With this piece an operator sets, by fingers, how hard a spring presses a welding needle: from 1 to 15 N, which takes 7 mm each way from the middle setting. The spring has 1 N/mm and is 8.8 mm across, of 0.8 mm wire; it sits in a slide's pocket 9.2 mm wide, and at the middle setting its outer end lies 3 mm in front of a wall 20 mm thick, tapped M10 × 1, with a 5 mm lock nut behind. The slide's end rests 8 mm before the wall and can move right up to it, behind the wall there are 27 mm to a bracket, a joint 15 mm across lies 17 mm from the axis, and 240 are needed a year.

A pitch of 1 mm on a spring of 1 N/mm makes each turn worth 1 N, so the setting can be counted.

The nose is 8.6 mm across: it bears on the spring's end and still enters the pocket. It is 11 mm long because, screwed fully in, the thread starts 1 mm behind the wall's front face. The slide can then come right up to the wall without meeting the thread. The nose's chamfer is only 0.1 mm, because the middle of the spring's wire runs on a circle of 8 mm: a 0.5 mm chamfer would leave a flat end only 7.6 mm across, and the spring would stand on the chamfer's edge. With 0.1 mm the flat is 8.4 mm across and carries the wire even where the spring lies 0.2 mm off centre in its pocket.

The thread is 22 mm long. Screwed fully out, it still has 5 mm in the wall besides the nut. A 3 mm relief ends it before the knob.

The knurled knob is 16 mm across and 6 long, which clears the joint by about 1.5 mm. At the outer setting it stops 1 mm before the bracket. All of it is round, so it is turned, from stainless bar that needs no coating where fingers rub.

The part in build123d (millimetres):

```python
"""Force adjuster."""

from functools import cache
from build123d import *

ADJUSTER = dict(nose=(8.6, 11), thread=(10, 22), relief=(8.6, 3), knob=(16, 6))  # diameter, length; M10 x 1


def turned(*points):
    """A body of revolution about z through (diameter, z) points."""
    return Solid.revolve(Face(Wire.make_polygon([(d / 2, 0, z) for d, z in points])), 360, Axis.Z)


def adjuster_outline():
    """(diameter, z) from the nose that bears on the spring to the knurled knob; a turn is 0.1 kgf."""
    (nose, a), (thread, b), (relief, c), (knob, d) = ADJUSTER.values()
    rise = (thread - nose) / 2
    # The nose's chamfer is small, so that its flat end carries the spring's wire
    return [(0, 0), (nose - 0.2, 0), (nose, 0.1), (nose, a), (thread, a + rise), (thread, a + b), (relief, a + b), (relief, a + b + c),
            (knob, a + b + c), (knob, a + b + c + d - 1), (knob - 2, a + b + c + d), (0, a + b + c + d)]


@cache
def make_force_adjuster():
    with BuildPart() as part:
        add(turned(*adjuster_outline()))
    return part.part


result = make_force_adjuster()
```
